- Joins the upper and lower skins of a drone's wing along the leading edge, from inside. One is needed on each side of the body.
- The skins are 0.8 mm aluminium and butt together at the foremost line, with a glue gap of 0.18 mm. The leading edge is straight, with an outer radius of about 23 mm.
- Datum: the aircraft's centre plane. The seam runs from 240 to 1,500 mm.
- At 1,250 and 1,450 mm, screws with 18 mm heads are passed in through the leading edge, and the part must let them by.
- Ribs inside leave the front 15 mm of the section free.
- Load: up to 10 N of shear per mm of seam, from twisting of the wing.
- Sun heats the skins. The same piece should fit left and right. 80 a year.

A butt seam has almost no glue area, so the strap has to lap both skins. It is 0.8 mm 5052, like the skins, and so grows with them in the sun. It is formed to their inner curve, less a 0.1 mm glue line.

It reaches 11 mm behind the leading edge and covers over 20 mm of each skin round the curve. At 10 N/mm the glue then carries about 0.5 MPa, which is light for epoxy. The ribs behind stay clear.

Its length is 1,256 mm, 2 mm short of the seam at each end. Two 20 mm holes pass the screw heads. Moved to the other side, the piece would have them at the wrong end, so the same pair is repeated there. The two unused holes lie behind closed skin.

The part in build123d (millimetres):

```python
"""Centre nose strap."""

from collections import namedtuple
from build123d import *

Y = Vector(0, 1, 0)
Z = Vector(0, 0, 1)
LEFT = 1
UPPER = 1
LOWER = -1
BOND = 0.1
SEAM = 0.18
Panel = namedtuple("Panel", "root tip camber wall rear linkage arcs")  # root, tip: x, leading edge, chord, thickness; rear: rear spar to trailing edge
WING_JOINT = 1500
CENTRE = Panel((-WING_JOINT, -340, 920, 140), (WING_JOINT, -340, 920, 140), 0.16, 0.8, 240, LOWER, 12)
OUTER = Panel((3, *CENTRE.tip[1:]), (2745, 345, 580, 68), 0.16, 0.6, 240, LOWER, 36)
WING_ROOT = 240
STRAP_SHARE = 0.012  # of the chord, covered by the strap behind each leading-edge seam
CREST = 0.3  # share of the chord at which the section is thickest
END_RIB_T = 8
WING_PINS_X = (1250, 1450)
PIN_PORT = 20
VANE_X = 830
FIN = Panel((-20, 2412, 798, 81), (687, 3062, 500, 55), 0, 0.4, 223, UPPER, 28)
STABILISER = Panel((-1030, 3155, 500, 55), (1030, 3155, 500, 55), 0, 0.4, 200, LOWER, 12)
CORNER_SPIGOT = 9
PITCH = {3: 0.5, 4: 0.7, 5: 0.8, 6: 1, 8: 1.25, 10: 1.5, 12: 1.75}
SINK_D = 17.9
Bore = namedtuple("Bore", "at along d depth kind", defaults=["plain"])  # kind: plain, socket (reamed, ending in the drill's point), reamed, sunk, tapped (through) or blind (tapped)


def handed(part, side):
    return part if side == LEFT else part.mirror(Plane.YZ)


def point(place, x=0, y=0, z=0):
    return (place * Pos(x, y, z)).position


def way(place, direction=Z):
    return point(place, *direction) - place.position


def facing(at, direction):
    return Plane(at, z_dir=direction).location


def under(seats, d, depth, kind="plain", start=0, within=Location()):
    """The holes along the shanks of screws whose heads lie at seats, in the coordinates of the piece placed at within."""
    local = [within.inverse() * seat for seat in seats]
    return [Bore(point(seat, z=-start), -way(seat), d, depth, kind) for seat in local]


def drill(bores):
    """Cuts holes into the part being built."""
    cutters = []
    for bore in bores:
        plane = Plane(bore.at, z_dir=bore.along)
        cutter = Solid.make_cylinder(bore.d / 2, bore.depth, plane)
        if bore.kind == "blind":
            cutter += Solid.make_cylinder(round(bore.d - PITCH[bore.d] + 0.01, 1) / 2, bore.depth + 3 * PITCH[bore.d], plane)
        if bore.kind == "socket":
            cutter += Solid.make_cone(bore.d / 2, 0.05, 0.3 * bore.d, plane.offset(bore.depth))
        if bore.kind == "sunk":
            cutter += Solid.make_cone(SINK_D / 2, bore.d / 2, (SINK_D - bore.d) / 2, plane)
        cutters.append(cutter)
    if cutters:
        add(cutters, mode=Mode.SUBTRACT)


def solve(function, low, high):
    """Where function changes sign between low and high."""
    below = function(low) < 0
    for _ in range(24):
        middle = (low + high) / 2
        low, high = (middle, high) if (function(middle) < 0) == below else (low, middle)
    return low


def station(panel, x):
    share = (x - panel.root[0]) / (panel.tip[0] - panel.root[0])
    return [a + (b - a) * share for a, b in zip(panel.root[1:], panel.tip[1:])]


def foil_point(panel, x, u, face, wall=0):
    """NACA four-digit thickness on a camber line that peaks at CREST. The point lies u squared of the chord behind the leading edge."""
    lead, chord, thick = station(panel, x)
    s = u * u
    half = 5 * (0.2969 * u - 0.126 * s - 0.3516 * s ** 2 + 0.2843 * s ** 3 - 0.1036 * s ** 4)
    arch = s / CREST * (abs(1 - s) / (1 - CREST)) ** (1 / CREST - 1)
    outside = Vector(x, lead + chord * s, face * (thick * half + (panel.wall + SEAM / 2) * s) + panel.camber * thick * arch)
    if not wall:
        return outside
    aft = foil_point(panel, x, u + 1e-4, face) - foil_point(panel, x, u - 1e-4, face)
    normal = (foil_point(panel, x + 1, u, face) - outside).cross(aft).normalized() * face
    return outside - Vector(0, normal.Y, normal.Z) * (wall / (1 - normal.X ** 2))


def arcs_through(points):
    return [Edge.make_three_point_arc(*points[k:k + 3]) for k in range(0, len(points) - 2, 2)]


def closed(*chains):
    """A wire of arcs through each chain of points, with straight lines from one chain to the next."""
    edges = []
    for chain, following in zip(chains, chains[1:] + chains[:1]):
        edges += arcs_through(chain)
        if (chain[-1] - following[0]).length > 1e-4:
            edges.append(Edge.make_line(chain[-1], following[0]))
    return Wire(edges)


def nose_chain(panel, x, wall, share=STRAP_SHARE):
    """Round the leading edge, from the lower skin to the upper."""
    lead, chord, _ = station(panel, x)
    last = {face: solve(lambda u: foil_point(panel, x, u, face, wall).Y - lead - share * chord, 0, 1) for face in (UPPER, LOWER)}
    return [foil_point(panel, x, last[face] * k / 6, face, wall) for face, steps in ((LOWER, range(6, 0, -1)), (UPPER, range(7))) for k in steps]


def nose_line(panel):
    """In the panel: Y along the leading edge, Z forward."""
    lead = station(panel, 0)[0]
    return Plane((0, lead, 0), -Z, Vector(1, station(panel, 1)[0] - lead).cross(Z)).location


def nose_layer(panel, span, outside, inside):
    """What lies between two depths under the leading edge, in the coordinates of the nose line."""
    return Solid.make_loft([nose_line(panel).inverse() * closed(nose_chain(panel, x, outside), nose_chain(panel, x, inside)[::-1]) for x in span], ruled=True)


def vane_place():
    """In the left outer panel: the small air-data probe, just above the leading edge."""
    at, aft = foil_point(OUTER, VANE_X, 0.06, UPPER), foil_point(OUTER, VANE_X, 0.061, UPPER)
    outward = foil_point(OUTER, VANE_X + 1, 0.06, UPPER) - at
    return Plane(at, outward, outward.cross(aft - at)).location


def probe_holes(panel, side, within=Location()):
    return under([vane_place()] * ((panel, side) == (OUTER, LEFT)), 8.1, 8, start=-3, within=within)


def pin_ports(places, within=Location()):
    """The holes in the centre panel's leading edge through which the wing pins are driven."""
    return under([facing((x, CENTRE.root[1], 0), -Y) for x in places], PIN_PORT, 12, start=-1, within=within)


STRAP_SPANS = {CENTRE: (WING_ROOT + 2, WING_JOINT - 2), OUTER: (OUTER.root[0] + 2, OUTER.tip[0] - END_RIB_T - 2), FIN: (25, FIN.tip[0] - CORNER_SPIGOT - 2),
               STABILISER: (STABILISER.root[0] + CORNER_SPIGOT + 2, STABILISER.tip[0] - CORNER_SPIGOT - 2)}


def strap_holes(panel, side):
    """The centre strap has the pin ports at both ends, so that it fits either side."""
    ports = [at for x in WING_PINS_X for at in (x, sum(STRAP_SPANS[CENTRE]) - x) if panel == CENTRE]
    return pin_ports(ports, nose_line(panel)) + probe_holes(panel, side, nose_line(panel))


panel = CENTRE
side = LEFT

with BuildPart() as part:
    add(nose_layer(panel, STRAP_SPANS[panel], panel.wall + BOND, 2 * panel.wall + BOND))
    drill(strap_holes(panel, side))

result = handed(part.part, side)
```
